When a gripper is swung shut on its changer, a narrow slot stays open round the joint, and chips and dust get in. Please close it as far as is sensible; 4,000 a year.

The gripper's side has a raised metal seat, 65 mm in diameter and 1.3 mm high, with a flat ledge around it out to 71.4 mm. The changer's flat underside, 71 mm across, comes down on that seat, and the metal contact must not be disturbed, as it sets the gripper's position. A hand closes it: the latch, on a spring of 8 to 16 N, has a flat hook that snaps in only once the metal faces meet, and then holds them with up to 0.05 mm of play. The gripper swings in about a rod at the back, 27.5 mm from the centre and 4.5 mm above the changer's underside, through 10.5°. Behind a line 26.5 mm from the centre the changer is relieved by 1 mm for this swing, and at the front it has a notch 15 mm wide for a push button. The seal stays on the gripper.

With a notch at the front and a relief at the back, this cannot be watertight, so I design a dust ring and no more. What matters is that it does not hold the metal faces apart.

I cut a flat ring from soft silicone sponge, 1.5 mm thick, on a steel-rule die, and glue it to the ledge. It stands 0.2 mm above the metal seat, so closing the changer squeezes it by only 13%. That takes little force from the hand, which must bring the metal faces together before the latch can snap in, and a person swinging the gripper shut hardly feels it. Once latched, the sponge can still part the faces by the latch's play, up to 0.05 mm, as the gripper's own weight does when it hangs. Behind the relief line about 0.8 mm stays open, which I accept. With the gripper swung out by its full 10.5°, though, the ring's rear edge tips up against the changer and is pinched by up to 0.6 mm, or 40%. Soft sponge springs back from that, as it lasts only while the gripper is hooked on or off.

Because it can part the latched faces, the ring as drawn misses the need that the metal contact stay undisturbed. It must be cut from 1 mm sponge instead, which ends 0.3 mm below the metal seat and so cannot press on the latched changer. The price is that 0.3 mm stays open round the joint, and 1.3 mm behind the relief line, so that fine dust still gets in.

The ring is 65 mm inside, so the raised seat centres it while the glue sets. Outside it is 71.4 mm and fills the ledge to its edge, leaving no groove where chips could lie.

CAD program (OpenSCAD, mm):

```openscad
// Changer seal.

$fn = 192;

CHANGER_R = 35.5;
SEAT_R = 32.5;
SEAL_T = 1.5;

eps = 0.01;

inner = SEAT_R;
outer = CHANGER_R + 0.2;
height = SEAL_T;

difference() {
    cylinder(r = outer, h = height);
    translate([0, 0, -eps])
        cylinder(r = inner, h = height + 2 * eps);
}
```
